A walking toy's left shoe has a white side piece facing the other foot. Take the shoe's middle plane, the floor, and the leg's middle line as datum, with the toe forward. The piece lies in a 1.2 mm deep recess of the coloured shoe shell. Two 2.5 mm ankle pins, 14 mm long and centred on the middle plane, cross at 25 mm height, 6 mm forward and 9 mm back. Nylon eyes, 6 mm long, turn on them, that of the leg's stiff lever on the front pin and that of a thin link on the rear one, and this piece must hold the pins' ends. The leg's end is 33 mm long, reaches 11.5 mm below the pins and rocks 7.5° each way. Two 2.2 mm screws enter from this side, 17.5 mm forward at 10.5 mm height and 9.3 mm back at 9 mm, into bosses that end at the middle plane. A child may pull sideways with 30 N at floor level. Quantity: 100,000 yearly.

This side is both trim and bearing, so I put the ankle on it rather than add a bracket. A plate 1.7 mm thick stands 3.2 mm from the middle plane, 0.2 mm clear of the nylon eyes. Behind it, two bosses hold the pins' ends in sockets with 3.2 mm of grip, between the lead-in at the mouth and the chamfer on the pin.

The 30 N pull, 25 mm below the pins, makes 750 N mm. Between the sockets of the two sides, about 10 mm apart, that is 75 N, at worst all on the ends of the stiff lever's pin. Over 2.5 × 3.2 mm this is 9.4 MPa, which ABS bears.

The pull also pushes one plate sideways, 13.4 mm above the notch's floor. On a root about 24 mm wide and 1.7 mm thick, these 402 N mm make 35 MPa if the plate stands alone. ABS yields at about 40 MPa, so the plate holds with little to spare; the pins slide in their sockets and can't tie it to the other side's plate, but they hinder its tilt and so ease it.

The leg rocks in a notch that reaches 13.4 mm below the pins, 1.9 mm under the leg's end. It is 35.6 mm long at the ankle and flares by 38° above, where the leg swings further.

The skin is 1.1 mm thick, to lie flush in its recess. Two tubes run from it to the middle plane and hide the screws' heads in deep wells. All of it is injection moulded in one pull across the shoe. Three raised ribs decorate the toe side.

CAD program (CadQuery, mm):

```python
"""Left shoe inner."""

import math
import cadquery as cq

WALL = 1.7
RIB = 1.2
DRAFT = 0.7
LEAD_IN = 0.4  # chamfer at the mouth of a bore
SMALL_SCREW_D = 2.2
ENGRAVE = 0.4
HIP_Z = 87
LEVER_Y, LINK_Y = PIVOT_YS = -6, 9  # the pivots of lever and link, from the leg's middle; the body's weight stands between them
CRANK_RISE = 22
CRANK_R = 3
LEG_L = 62.5
ANKLE_PIN_D = 2.5
ANKLE_PIN_L = 14
ANKLE_EYE_L = 6
CRANK_REACH = math.hypot(LEVER_Y, CRANK_RISE)
SWING = math.degrees(math.atan2(CRANK_R, CRANK_REACH))
ANKLE_Z = HIP_Z - LEG_L * math.cos(math.radians(SWING))
SHOE_MID_Z = 8
SHOE_ROWS = [(-48.5, 27.6, 22.8, 2.4), (-25, 27, 23.1, 2.4), (-20, 24, 23, 2.4), (-15, 20.5, 22.5, 2.4), (-6, 19, 21.6, 2.5), (6, 19.5, 20.8, 2.6), (32, 21, 19.9, 2.6)]
TOE_ROUND, HEEL_ROUND = 19, 15
WELT_Z = 5
SIDE_T = 1.1
SIDE_EDGE = [(11.3, 5), (12.6, 12), (16, 17.6), (21, 20.3)]
SIDE_RIBS = [(-43.3, -22, 8.4), (-42.4, -22.5, 12.4), (-39.5, -23, 16.3)]
SIDE_RIB_W = 3
SADDLE_L, SADDLE_DEEP, SADDLE_FLARE = 17.8, 13.4, 34
SHOE_SCREWS = [(-17.5, 10.5), (9.3, 9)]
LENGTHWISE = cq.Plane(origin=(0, 0, 0), xDir=(0, -1, 0), normal=(1, 0, 0))
FAR = 70  # past the outside of any shell
PLATE_X = ANKLE_EYE_L / 2 + 0.2


def tan(angle):
    return math.tan(math.radians(angle))


def section(x, y0, y1, z1, n, mid, slope):
    """Half an outline across X at x: y0 to y1 wide at height mid, up to z1 high. n: 2 is an ellipse, 3 is full. It leans in from mid by slope, the draft."""
    y, half, high = (y0 + y1) / 2, (y1 - y0) / 2, z1 - mid
    lean = min(slope * abs(high), 0.6 * half)
    turns = [k * math.pi / 400 for k in range(401)]
    rise = [abs(math.sin(t)) ** (2 / n) if 0 < k < 400 else 0 for k, t in enumerate(turns)]
    fine = [cq.Vector(x, y + (half - lean * r) * math.copysign(abs(math.cos(t)) ** (2 / n), math.cos(t)), mid + high * r) for t, r in zip(turns, rise)]
    run = [0]
    for a, b in zip(fine, fine[1:]):
        run.append(run[-1] + (b - a).Length)
    points = [fine[0]]
    for k in range(1, 12):
        s = run[-1] * k / 12
        i = max(j for j, length in enumerate(run) if length <= s)
        points.append(fine[i] + (fine[i + 1] - fine[i]) * ((s - run[i]) / (run[i + 1] - run[i])))
    points.append(fine[-1])
    ways = [cq.Vector(0, -lean, way * high).normalized() * (run[-1] / 12) for way in (1, -1)]
    arch = cq.Edge.makeSpline(points, tangents=ways, parameters=list(range(13)), scale=False)
    base = cq.Edge.makeLine(cq.Vector(x, y0, mid), cq.Vector(x, y1, mid))
    return cq.Wire.assembleEdges([arch, base])


def rounded(row, depth):
    """Rows that close an end over depth with a dome."""
    x, y0, y1, z1, n = row
    y, out = (y0 + y1) / 2, []
    for f in (0.12, 0.2, 0.3, 0.4, 0.5, 0.6, 0.7, 0.8, 0.87, 0.93, 0.97, 0.99, 1):
        out.append((x + depth * (1 - math.sqrt(1 - f * f)), y + (y0 - y) * f, y + (y1 - y) * f, z1 * f, n))
    return out


def even(rows, count):
    """Rows at even steps, on curves that pass through the given ones and never overshoot them."""
    steps = [math.hypot(b[0] - a[0], max(abs(v - u) for u, v in zip(a[1:4], b[1:4]))) for a, b in zip(rows, rows[1:])]
    rates = [[(v - u) / h for u, v in zip(a, b)] for a, b, h in zip(rows, rows[1:], steps)]
    slopes = [rates[0], *([2 * p * q / (p + q) if p * q > 0 else 0 for p, q in zip(a, b)] for a, b in zip(rates, rates[1:])), rates[-1]]
    out = []
    for i in range(count):
        s, k = i * sum(steps) / (count - 1), 0
        while k < len(steps) - 1 and s > steps[k]:
            s, k = s - steps[k], k + 1
        t, h = s / steps[k], steps[k]
        out.append([(1 + 2 * t) * (1 - t) ** 2 * a + t * (1 - t) ** 2 * h * p + t * t * (3 - 2 * t) * b + t * t * (t - 1) * h * q for a, b, p, q in zip(rows[k], rows[k + 1], slopes[k], slopes[k + 1])])
    return out


def shoe_skin(inset=0.0, count=30, past=0.6):
    """The +x half of a shoe and a little past its middle, before its sole is flattened. inset gives what lies so far under its skin."""
    rows = [(-y, -SHOE_MID_Z - h, -SHOE_MID_Z + h, w, n) for y, h, w, n in SHOE_ROWS[::-1]]

    def under(k, i):
        a, b = rows[max(k - 1, 0)], rows[min(k + 1, len(rows) - 1)]
        return inset * math.hypot(1, (b[i] - a[i]) / (b[0] - a[0]))

    laid = [(x, y0 + under(k, 1), y1 - under(k, 2), z1 - under(k, 3), n) for k, (x, y0, y1, z1, n) in enumerate(rows)]
    for way, depth in ((1, HEEL_ROUND), (-1, TOE_ROUND)):
        first, *rest = laid[::way]
        first = (first[0] + way * inset, *first[1:])
        laid = (rounded(first, way * (depth - inset)) + rest)[::way]
    laid = even(laid, count)
    near = [(laid[max(k - 1, 0)], laid[min(k + 1, count - 1)]) for k in range(count)]
    steep = [min(math.hypot(1, max(abs(b[1] - a[1]), abs(b[2] - a[2])) / (b[0] - a[0])), 4) for a, b in near]
    wires = [section(*r, -(past + 0.1 * inset), tan(1) * s).moved(cq.Location(LENGTHWISE)) for r, s in zip(laid, steep)]
    return cq.Workplane(obj=cq.Solid.makeLoft(wires))


def rod(d, a, b, draft=0.0):
    """A round pin from a to b, d across at a, that widens toward b by draft."""
    a = cq.Vector(*a)
    way = cq.Vector(*b) - a
    if draft:
        return cq.Solid.makeCone(d / 2, d / 2 + way.Length * tan(draft), way.Length, a, way)
    return cq.Solid.makeCylinder(d / 2, way.Length, a, way)


def prism(profile, a, b):
    """A function that gives a sketch (y, z) grown by a margin, drawn along X from a to b. It widens toward b by DRAFT."""
    wide = profile((b - a) * tan(DRAFT)).moved(cq.Location((0, 0, b - a)))
    return cq.Workplane("YZ", origin=(a, 0, 0)).placeSketch(profile(0), wide).loft(ruled=True)


def saddle(grow):
    """The notch in which the leg rocks. SADDLE_FLARE is reckoned from the pins' height, but the slope starts 3 mm above it and so leans 38 degrees."""
    def profile(g):
        w, low, rise = SADDLE_L + grow + g, ANKLE_Z - SADDLE_DEEP - grow - g, 20
        flare = w + rise * tan(SADDLE_FLARE)
        corners = [(-w + 0.2, low), (w - 0.2, low), (w, ANKLE_Z + 3), (flare, ANKLE_Z + rise), (-flare, ANKLE_Z + rise), (-w, ANKLE_Z + 3), (-w + 0.2, low)]
        return cq.Sketch().polygon(corners).vertices("<Y").fillet(14 + grow + g)
    return prism(profile, -2, FAR / 2)


def side_region():
    """Where the white side lies on the shoe: a wing toward the toe, and all of the heel."""
    x, top, front = SIDE_EDGE[0][0], SIDE_EDGE[-1][1], -SADDLE_L - 2.2
    wing = (
        cq.Workplane("XZ", origin=(0, 5, 0))
        .moveTo(x - 0.3, 2)
        .spline(SIDE_EDGE, tangents=[(0.1, 1), (1, 0.15)], includeCurrent=True)
        .lineTo(FAR, top + 1)
        .lineTo(FAR, 2)
        .close()
        .extrude(FAR + 5)
    )

    def behind(g):
        return cq.Sketch().polygon([
            (front - g, 1 - g), (FAR + g, 1 - g), (FAR + g, FAR + g), (-g, FAR + g),
            (-g, top + 0.2 + g), (front - g, top + 0.2 + g), (front - g, 1 - g),
        ])

    x0, x1, low = -4, FAR / 2 - 1, WELT_Z + 0.2
    above_welt = (
        cq.Workplane("XZ")
        .polyline([(x0, low), (x1, low - (x1 - x0) * tan(DRAFT)), (x1, 2 * FAR), (x0, 2 * FAR)])
        .close()
        .extrude(2 * FAR, both=True)
    )
    return wing.union(prism(behind, -3, FAR / 2)).intersect(above_welt)


def ankle_plate():
    low, high = ANKLE_Z - SADDLE_DEEP - 4, ANKLE_Z + 3.2
    return (
        cq.Workplane("YZ", origin=(PLATE_X, 0, 0))
        .polyline([(LEVER_Y - 4.5, low), (LINK_Y + 6, low), (LINK_Y + 3.2, high), (LEVER_Y - 3.2, high)])
        .close()
        .extrude(WALL)
        .edges("|X and >Z")
        .fillet(3)
    )


def shoe_side():
    """The white side and heel with the saddle, the ankle plate, and the screws' wells."""
    well_d = 2 * SMALL_SCREW_D + 0.4
    posts = [rod(well_d + 2 * RIB, (0, y, z), (30, y, z), DRAFT) for y, z in SHOE_SCREWS]
    plate = ankle_plate()
    half_deep = shoe_skin(SIDE_T / 2)

    side = shoe_skin().intersect(side_region())

    ribs = cq.Workplane("YZ", origin=(SIDE_EDGE[0][0], 0, 0))
    for a, b, z in SIDE_RIBS:
        ribs = ribs.moveTo((a + b) / 2, z).slot2D(b - a + SIDE_RIB_W, SIDE_RIB_W)
    ribs = ribs.extrude(FAR - SIDE_EDGE[0][0])
    side = side.union(shoe_skin(-ENGRAVE).intersect(ribs.cut(half_deep)))

    hollow = shoe_skin(SIDE_T).cut(saddle(SIDE_T + 0.2))
    for post in posts:
        hollow = hollow.cut(post)
    side = side.cut(hollow)

    side = side.cut(saddle(0).cut(plate)).union(plate.intersect(saddle(0.5)))

    for y in PIVOT_YS:
        side = side.union(rod(ANKLE_PIN_D + 2.2, (ANKLE_PIN_L / 2 + RIB, y, ANKLE_Z), (PLATE_X + 0.5, y, ANKLE_Z), DRAFT))
    for y in PIVOT_YS:
        side = side.cut(rod(ANKLE_PIN_D + 0.02, (ANKLE_PIN_L / 2 + 0.1, y, ANKLE_Z), (0, y, ANKLE_Z)))
        side = side.cut(rod(ANKLE_PIN_D - 0.2, (PLATE_X + LEAD_IN + 0.1, y, ANKLE_Z), (PLATE_X, y, ANKLE_Z), 45))

    for post in posts:
        side = side.union(half_deep.intersect(post))
    for y, z in SHOE_SCREWS:
        side = side.cut(rod(well_d, (WALL, y, z), (30, y, z), DRAFT))
        side = side.cut(rod(SMALL_SCREW_D + 0.3, (-1, y, z), (WALL + 1, y, z)))

    return side.intersect(cq.Workplane().box(FAR, 2 * FAR, 2 * FAR, centered=(False, True, True)))


piece = shoe_side()

result = piece.mirror("YZ")
```
